- Turns air pressure into 12.2 mm of travel, both ways, in a gripper. Datum: its rear face, at the rear end of travel; heights run forward.
- Cylinder: Ø40, hard anodised (39.975 coated). Cap 0.95 behind the datum; front wall at 25.2.
- Boss on that wall: Ø24, top at 20.2. The piston must stop on it.
- Rod: Ø11.93, end face at 6.5.
- M5 bolt from behind: bears at 4.5, head Ø8.8, O-ring of 1.5 cord round the head; clamps with about 5.1 kN.
- 1 mm air holes in the cylinder's side at 0.7 and 22.7.
- Carries a 40×32 seal for a 3.2 groove, and a split magnet band 39×28×5.
- Loads at 0.6 MPa: 754 N forward, 686 N back.
- 60 cycles a minute, greased; 3,000 a year.

Everything here is round, and the land must run true with the rod's seat. I turn both in one chucking from 6061-T6 and hard anodise the piece against wear.

Only a narrow land between the two grooves guides in the bore. It is turned to 39.88, which leaves 0.07 of play after coating. The rest is 39 across or less, so air from the side holes gets past it at either end of travel.

The front is hollowed 25 across and 4 deep. Its floor lies at 8, so it meets the boss after 20.2 − 8 = 12.2 mm. Nesting over the boss saves that 4 mm of length.

The rod sits 1.5 deep in the hollow's floor. A 2 mm web is clamped between rod and bolt: 5,100 N on the 37 mm² under the bolt's head gives 138 MPa, half of the alloy's yield. The bolt's seat is 9 across, with a lead-in for the O-ring.

The part in CadQuery (millimetres):

```python
"""Piston. Origin: the rear face."""

from math import radians, tan
import cadquery as cq

EDGE = 0.3  # edge break
SEAL_TAPER, SEAL_LEAD_L = tan(radians(20)), 1  # lead-ins that a seal passes
SEAL_LEAD = SEAL_LEAD_L * SEAL_TAPER
BORE_D = 40
ROD_HOLE_D = 12
LAND_PLAY = 0.12  # 0.07 when anodised; with the rod's fit in the front wall it keeps the rod on the centreline
PISTON_T, LAND_D, SKIRT_D = 12, BORE_D - LAND_PLAY, 39
CROWN_D, CROWN_H = 30, 0.5
SEAL_GROOVE_D, SEAL_GROOVE_Z, SEAL_GROOVE_W = 32, 1.5, 3.2
MAGNET_BORE, MAGNET_Z, MAGNET_GROOVE_W = 28, 5.8, 5.2
HOLLOW_D, HOLLOW_Z, ROD_SEAT_DEPTH = 25, 8, 1.5
BOLT_SEAT_D, BOLT_SEAT_Z, BOLT_HOLE_D = 9, 4.5, 5.5


def half_section(outline):
    """The closed outline of (radius, z), to revolve about the z axis."""
    return cq.Workplane("XZ").polyline(outline).close()


skirt, land, hollow = SKIRT_D / 2, LAND_D / 2, HOLLOW_D / 2
rod, bolt, seat = ROD_HOLE_D / 2, BOLT_SEAT_D / 2, HOLLOW_Z - ROD_SEAT_DEPTH
outside = half_section([(0, 0), (CROWN_D / 2, 0), (CROWN_D / 2 + CROWN_H, CROWN_H), (skirt, CROWN_H), (skirt, SEAL_GROOVE_Z), (land, SEAL_GROOVE_Z),
                        (land, MAGNET_Z), (skirt, MAGNET_Z), (skirt, PISTON_T - EDGE), (skirt - EDGE, PISTON_T), (0, PISTON_T)])
front = half_section([(0, seat), (rod, seat), (rod, HOLLOW_Z - EDGE), (rod + EDGE, HOLLOW_Z), (hollow, HOLLOW_Z),
                      (hollow, PISTON_T - EDGE), (hollow + EDGE, PISTON_T), (0, PISTON_T)])
rear = half_section([(0, 0), (bolt + SEAL_LEAD, 0), (bolt, SEAL_LEAD_L), (bolt, BOLT_SEAT_Z), (0, BOLT_SEAT_Z)])

piston = outside.revolve(360, (0, 0, 0), (0, 1, 0))
# Grooves for the seal and the magnet
for floor_d, z, width in ((SEAL_GROOVE_D, SEAL_GROOVE_Z, SEAL_GROOVE_W), (MAGNET_BORE, MAGNET_Z, MAGNET_GROOVE_W)):
    groove = cq.Workplane("XZ").moveTo(floor_d / 2, z).rect(land, width, centered=False)
    piston = piston.cut(groove.revolve(360, (0, 0, 0), (0, 1, 0)))
# The hollow that nests over the boss, with the rod's seat; the bolt's seat and hole
piston = (
    piston.cut(front.revolve(360, (0, 0, 0), (0, 1, 0)))
    .cut(rear.revolve(360, (0, 0, 0), (0, 1, 0)))
    .cut(cq.Workplane("XY").circle(BOLT_HOLE_D / 2).extrude(PISTON_T))
)

result = piston
```
